The barometer that holds a small quadcopter's height sits on a circuit board in the draught of four rotors, which would upset its reading. A second board lies parallel, 6.0 mm above the first; the chip measures up to 3.5 mm across its corners, and a 12 mm square centred on it is free of other parts on both boards. Design what shields it from moving air while still letting the outside pressure through, for 20,000 aircraft a year.

The shield has to stop a draught but not pressure, so it is open-cell foam: air seeps through slowly, and the chip still follows the change of height.

It is a collar 8 mm square with a 4 mm hole, which clears the chip's corners by 0.25 mm. The foam is 2 mm thick at its thinnest, in the middle of each side. The corners are rounded by 1.5 mm. One stroke of a steel-rule die cuts outline and hole from sheet.

The free thickness is 7 mm, 1 mm more than the gap, so the two boards squeeze the collar and close its ends, and no lid is needed. A collar of 6 mm would put no load on the boards, but it would have no squeeze in reserve either: foam sheet varies by some 0.5 mm, and a thin sheet would leave a slit of that height at the top, which lets the draught in. Sheet of 6.5 to 7.5 mm is squeezed by 0.5 to 1.5 mm and closes at both ends; at some 5 kPa on 50 mm², soft foam presses on the boards with only 0.25 N. The sheet's thickness should be checked on delivery. Adhesive holds the collar to the lower board.

The model, in CadQuery:

```python
"""Barometer foam. A collar round the barometer, from board to board: it keeps the rotors' draught off."""

import cadquery as cq

SPACER_H = 6
BAROMETER_FOAM, BAROMETER_HOLE, PAD_CORNER = 8, 4, 1.5
BAROMETER_FOAM_T = SPACER_H + 1  # free; the boards squeeze it, so that a thin sheet closes the gap too


def pad(x, y, thick):
    return (
        cq.Workplane("XY")
        .box(x, y, thick, centered=(True, True, False))
        .edges("|Z")
        .fillet(PAD_CORNER)
    )


result = (
    pad(BAROMETER_FOAM, BAROMETER_FOAM, BAROMETER_FOAM_T)
    .faces(">Z")
    .workplane(origin=(0, 0, 0))
    .hole(BAROMETER_HOLE)
)
```
